A robot's front cover is a 3 mm ABS shell that slides on from the front and snaps home on two ball studs. Each stud needs a foothold under the flat deck, with its axis level and pointing to the rear, 15 mm below the deck's inner face. The stud has an M5 thread 10 long. The shell comes off for service, so the thread must last and the foothold must stand a hand's pull on the ball. Nothing may show on the outside. The maker needs 1,000 a year.

No screw may pass the deck, so the foothold is glued on. ABS bonds well to an ABS shell, and a plain block gives the joint a full face of 14 x 14 mm. I saw it from square bar, 23 long, and drill one hole; there is no shape in it that would call for a mould.

The hole's axis lies 15 mm below the glued face, where the stud belongs, and 8 above the free end. ABS threads would wear with each removal, so a brass M5 insert, 8 long, is melted into the 6 mm hole. That leaves 4 mm of plastic to each side of it and 5 below.

The hole goes right through the 14 mm, so the stud's 10 mm thread can run on past the insert without bottoming.

CAD program (FreeCAD, mm):

```python
"""Short post. Bonded under a shell; a brass insert on the X axis takes the ball stud."""

import FreeCAD as App
import Part
from FreeCAD import Vector

WALL = 3  # shells and fascia
DECK_Z = 175
STUD = (287, 157)
POST_W = 14
POST_FOOT = 8  # under its stud
SHORT_POST_L = DECK_Z - WALL - STUD[1] + POST_FOOT
length = SHORT_POST_L

post = Part.makeBox(POST_W, POST_W, length, Vector(-POST_W / 2, -POST_W / 2, -POST_FOOT))
hole = Part.makeCylinder(6 / 2, POST_W + 2, Vector(-POST_W / 2 - 1, 0, 0), Vector(1, 0, 0))

result = post.cut(hole)
Part.show(result)
```
